Forearm of a wafer robot: it joins two vertical joints 200 mm apart and houses a belt and a 3 mm vacuum hose. Zero is its underside on the first joint's axis; x runs to the second.

- First joint: a 44 mm hub enters 1 mm from below, four M3 threads on 38 mm from 0°. A 23 mm pulley nose reaches down into it. The link also clamps the hub's bearings, through a shim ring of 29 × 32 mm on top of them. The hose starts above this joint, along x at z = 19 mm, and is down on the floor at x = 38 mm.
- Second joint: a post seats at z = 8 mm, with an 8 mm spigot down to 1.5 mm, six M2.5 screws from below on 14 mm from 0°, and a 2 mm dowel at radius 7.5 mm, 330°. Its hose pipe leaves at 150°, z = 3.5 mm.
- Idlers: M3 threads at (134, ±13.7).
- Lids at z = 21 mm: M2 screws from below at x = 21, 79, 121, 179, y = ±25.5, and at (225.5, 0), into 4.4 mm bosses 4 mm long.

Other links pass at z = -0.5 and 24 mm; the one below reaches no farther than 181.5 mm from the first joint's axis. The far joint brings 12 N and 2 N m. 150 a year.

Stiffness with little height is the aim, so the link is an open tub: a 4.5 mm floor and 2.5 mm walls, 57 mm wide and 21 mm high. It is milled from 6061 plate, with the room cut first and the underside second.

That section has about 9,200 mm⁴. The far end sinks by 12 × 200³ / (3 × 69,000 × 9,200), plus 2000 × 200² / (2 × 69,000 × 9,200), together 0.11 mm.

That is with the arm straight. With the second joint bent, up to 2 N m twist the link instead. The open tub alone, with a torsion constant of about 1,900 mm⁴, would turn by 2000 × 200 / (26,000 × 1,900) = 0.008 rad, or 0.8 mm in every 100 mm of reach. The lid, screwed down along both sides, closes the section and takes most of that away, so the arm must not be worked or measured without it.

The first joint gets a 44 mm recess, 1 mm deep, that centres the hub, and a 29 mm hole for the pulley's nose. The hole is no wider, as the floor round it clamps the bearings' shim ring. At the second, a 23 mm boss rises to 8 mm under the post.

The hose lies in a 2.8 mm groove in the floor. It grips the hose and keeps it away from the belt.

Other links pass 0.5 mm below, so the lid screws' heads are sunk 2.2 mm. The post's screws have button heads that stand 1.4 mm proud; they begin 190 mm from the first joint, out of the lower link's reach. Small 6 mm columns on the walls carry the lid screws up to the lid.

The part in build123d (millimetres):

```python
"""Middle link."""

import math
from build123d import *

CLEARANCE = {2: 2.2, 2.5: 2.9, 3: 3.4, 4: 4.5, 5: 5.5, 6: 6.6}
COUNTERBORE = {2: 4.2, 2.5: 4.8, 3: 6, 4: 7.6, 5: 9, 6: 11}
SINK = 2.24  # ISO 10642 head, in thread diameters
EDGE = 0.4
SMALL_EDGE = 0.2
LINK = 100
LINK_W = 57
TUB_H = 21
LID_SCREW_Y = 25.5
POST_CIRCLE = 14
MIDDLE_LID_SCREWS = [(x, y) for x in (21, 79, 121, 179) for y in (-LID_SCREW_Y, LID_SCREW_Y)]
WALL = 2.5
DECK = 4.5
CORNER = 3.2
LID_BOSS = 4.4
LID_BOSS_H = 4
TUB_BOSS = 6
JOINT_LANDS = (23, 29)
POST_SEAT = 8
HUB_D, HUB_CIRCLE, HUB_PILOT = 44, 38, 1
POST_SPIGOT = 8
POST_FOOT = 1.5
POST_DOWEL_R = 7.5
NUT_TOP = 17
IDLER_THROW = 2
IDLERS = {"shoulder": (60, 24.5), "middle": (132, 13.7), "outer": (52, 15.3)}  # as drawn, each side holds half its belt; each idler takes up -0.55 to +0.75 mm at least
FEED_PORT = 2
STUB_L = 16
STUB_FOOT = 2
STUB_Z = 3.5
STUB_ANGLE = 150
STUB_TIP = STUB_FOOT + STUB_L
HOSE_D, HOSE_LAP, HOSE_BEND, HOSE_APEX, HOSE_DIVES = 3, 5, 9, 23.5, {"shoulder": 35, "middle": 20, "outer": 20}
HOSE_GROOVE, STUB_SLOT, LAP_SLOT = 2.8, 2.6, 4  # the groove grips the hose, and keeps it 2 mm under the belt
UP, DOWN = (Align.CENTER, Align.CENTER, Align.MIN), (Align.CENTER, Align.CENTER, Align.MAX)
PLUS_Z = (0, 0, 1)
MINUS_Z = (0, 0, -1)


def polar(radius, angle):
    return radius * math.cos(math.radians(angle)), radius * math.sin(math.radians(angle))


def bolt_circle(d, count, start=0):
    return [polar(d / 2, start + 360 * k / count) for k in range(count)]


def seat(point, facing):
    """The place of a hole's mouth or a screw's head; its z points out of the work."""
    return Plane(origin=point, z_dir=facing).location


def seats(points, z, facing=PLUS_Z):
    return [seat((x, y, z), facing) for x, y in points]


def moved(frames, places):
    return [frame * place for frame in frames for place in places]


def drilled(places, d, depth):
    with Locations(*places):
        Cylinder(d / 2, depth, align=DOWN, mode=Mode.SUBTRACT)


def counterbored(places, size, head_depth, depth):
    drilled(places, CLEARANCE[size], depth)
    drilled(places, COUNTERBORE[size], head_depth)


def countersunk(places, size, depth):
    drilled(places, CLEARANCE[size], depth)
    with Locations(*places):
        Cone(size / 2, SINK * size / 2, (SINK - 1) * size / 2, align=DOWN, mode=Mode.SUBTRACT)


def deburred(places, d, edge=EDGE):
    with Locations(*places):
        Cone(d / 2, d / 2 + edge, edge, align=DOWN, mode=Mode.SUBTRACT)


def wrap(wheels):
    """The face inside a band that runs anticlockwise round wheels (x, y, radius); a negative radius presses on it from outside."""
    pairs = list(zip(wheels, wheels[1:] + wheels[:1]))
    ways = [math.degrees(math.atan2(b[1] - a[1], b[0] - a[0]) + math.asin((a[2] - b[2]) / math.dist(a[:2], b[:2]))) for a, b in pairs]
    touch = lambda wheel, way: Vector(*wheel[:2]) + Vector(*polar(wheel[2], way - 90))
    with BuildSketch() as face:
        with BuildLine():
            for (a, b), way, onward in zip(pairs, ways, ways[1:] + ways[:1]):
                turn = (onward - way) % 360 - 360 * (b[2] < 0)
                Line(touch(a, way), touch(b, way))
                ThreePointArc(touch(b, way), touch(b, way + turn / 2), touch(b, onward))
        make_face()
    return face.sketch


def link_outline(length, root_d, inset=0):
    return wrap([(0, 0, root_d / 2 - inset), (length, 0, LINK_W / 2 - inset)])


def corners_of(sketch):
    """The vertices at which an outline turns sharply."""
    ends = [(edge @ t, edge % t) for edge in sketch.edges() for t in (0, 1)]
    ways = lambda vertex: [way for point, way in ends if (point - Vector(vertex)).length < 1e-4]
    return [vertex for vertex in sketch.vertices() if abs(ways(vertex)[0].dot(ways(vertex)[1])) < 0.999]


POST_SCREWS = bolt_circle(POST_CIRCLE, 6)
HUB_SCREWS = bolt_circle(HUB_CIRCLE, 4)
POST_DOWEL = polar(-POST_DOWEL_R, STUB_ANGLE)
DIVE_DROP = NUT_TOP + FEED_PORT - STUB_Z
DIVE_RUN = math.sqrt(DIVE_DROP * (4 * HOSE_BEND - DIVE_DROP))


def idler_screws(link):
    x, y = IDLERS[link]
    return [(x + IDLER_THROW, k * y) for k in (-1, 1)]


def floor_way(start, length, stub_angle, end):
    """A hose's way along the middle of a link's floor, and round the post's screws to a point on its stub."""
    apex, last = (Vector(length, 0) + Vector(*polar(r, stub_angle)) for r in (HOSE_APEX, end))
    with BuildLine() as way:
        if stub_angle == 180:
            Line((start, 0), last)
        else:
            FilletPolyline((start, 0), (2 * apex.X - length, 0), apex, last, radius=HOSE_BEND)
    return way.wire()


def hose_groove(link, length, stub_angle):
    """It grips the hose, is wider where the hose lies on the stub, and ends as a slot through the post's boss."""
    start, on_stub = HOSE_DIVES[link] + DIVE_RUN - HOSE_BEND + 2, lambda r: Vector(length, 0) + Vector(*polar(r, stub_angle))
    way = floor_way(start, length, stub_angle, STUB_TIP - 1)
    with BuildSketch() as groove:
        SlotArc(way, HOSE_GROOVE)
        for width, inner, outer in ((LAP_SLOT, STUB_TIP - HOSE_LAP + 1, STUB_TIP), (STUB_SLOT, 0, STUB_TIP - HOSE_LAP)):
            SlotCenterPoint(on_stub((inner + outer) / 2), on_stub(outer), width)
    return groove.sketch


def link_room(length, root_d, bosses):
    """The room inside a link: its outline less the wall and the bosses (x, y, diameter) of the lid's screws."""
    outline = link_outline(length, root_d, WALL)
    with BuildSketch() as room:
        add(outline)
        for x, y, d in bosses:
            with Locations((x, y)):
                Circle(d / 2, mode=Mode.SUBTRACT)
        fillet(corners_of(room), CORNER)
    return room.sketch


def link_tub(link, length, root_d, sole, lid_screws, stub_angle, more_bosses=()):
    """A tub with the boss of the next joint's post, threads for the idlers and holes for the lid and the cover."""
    lid_screws = [*lid_screws, (length + LID_SCREW_Y, 0)]
    outline, room = link_outline(length, root_d), link_room(length, root_d, [(x, y, TUB_BOSS) for x, y in lid_screws] + list(more_bosses))
    groove = hose_groove(link, length, stub_angle)
    with BuildPart() as tub:
        extrude(Pos(0, 0, -sole) * outline, TUB_H + sole)
        chamfer(tub.edges().group_by(Axis.Z)[0], EDGE)
        extrude(Pos(0, 0, DECK) * room, TUB_H, mode=Mode.SUBTRACT)
        with Locations((length, 0, DECK)):
            Cylinder(JOINT_LANDS[0] / 2, POST_SEAT - DECK, align=UP)
        drilled([Pos(length, 0, POST_SEAT)], POST_SPIGOT, POST_SEAT - POST_FOOT + 0.3)
        extrude(Pos(0, 0, STUB_Z - HOSE_D / 2) * groove, POST_SEAT, mode=Mode.SUBTRACT)
        drilled(seats(idler_screws(link), DECK), 3, DECK + sole)
        counterbored(seats(lid_screws, -sole, MINUS_Z), 2, 2.2 + sole, TUB_H + sole)  # sunk, as the links fold over each other with 0.5 between them
        deburred(seats(lid_screws, -sole, MINUS_Z), COUNTERBORE[2], SMALL_EDGE)
        drilled(seats(lid_screws, TUB_H), LID_BOSS + 0.1, LID_BOSS_H + 0.2)
    return tub.part


def hub_seat(top):
    """The recess and screw holes by which the link sits on the hub below it."""
    drilled([seat((0, 0, 0), MINUS_Z)], HUB_D, HUB_PILOT)
    countersunk(seats(HUB_SCREWS, top), 3, top)


def elbow_seat(length, sole):
    """The screw holes and the dowel hole for an elbow's post."""
    drilled(moved([Pos(length, 0)], seats(POST_SCREWS, POST_SEAT)), CLEARANCE[2.5], POST_SEAT + sole)
    drilled(moved([Pos(length, 0)], seats([POST_DOWEL], POST_SEAT)), 2, 3.5)


tub = link_tub("middle", 2 * LINK, LINK_W, 0, MIDDLE_LID_SCREWS, STUB_ANGLE)
with BuildPart() as link:
    add(tub)
    hub_seat(DECK)
    drilled([Pos(0, 0, DECK)], JOINT_LANDS[1], DECK)
    elbow_seat(2 * LINK, 0)

result = link.part
```
